Two flat plates form the hub of a drone, and between the arm roots nothing holds them apart. A spacer is needed at six places.

- Distance between the plates' inner faces: 50 mm.
- Each plate is 2 mm thick and has a 3.4 mm hole on the spacer's axis, 104 mm from the hub's centre.
- A window in the upper plate ends 96 mm from the centre, and the plate's edge is at 111.7 mm; stay between them.
- Load: up to 100 N along the axis, if one spacer takes the whole sensor box in a hard landing.
- The plates must come off for repair.
- Vibration from six motors; outdoor use.
- 60 a year.

Length is the size that matters: 50 mm, faced at both ends so that the plates stay parallel. I turn the spacer from 6 mm 6061-T6 rod.

The plates' 3.4 mm holes suit M3 screws, so each end has an M3 thread 7 mm deep, with the tapping hole 2.5 mm deeper for the tap's point. An 8 mm screw through 2 mm of plate engages 6 mm. Medium-strength thread lock keeps the motors from shaking it loose, and a hand key still undoes it for repair. The middle 31 mm stays solid.

Around the thread 1.5 mm of wall is left. At that section 100 N over 21 mm² is under 5 MPa, so a thicker rod would only add mass. The 6 mm body reaches from 101 to 107 mm from the hub's centre, clear of both window and edge. A 0.3 mm chamfer on the edges keeps burrs from lifting the plates.

The model, in CadQuery:

```python
"""Hub spacer."""

import cadquery as cq

TAP_DRILL = {3: 2.5, 4: 3.3, 5: 4.2}
TAP_DEPTH, TAP_RUNOUT = 7, 2.5
HUB_TOP = 18
HUB_BOTTOM = -32
SPACER_D = 6


def tap(body, face, d, depth=TAP_DEPTH):
    body = body.faces(face).workplane(origin=(0, 0, 0)).hole(d, depth)
    return (
        body.faces(face)
        .workplane(origin=(0, 0, 0))
        .hole(TAP_DRILL[d], depth + TAP_RUNOUT)
    )


d = SPACER_D
length = HUB_TOP - HUB_BOTTOM
depth = TAP_DEPTH

part = cq.Workplane("XY").circle(d / 2).extrude(length)
part = part.edges("%CIRCLE").chamfer(0.3)
for face in (">Z", "<Z"):
    part = tap(part, face, 3, depth)

result = part
```
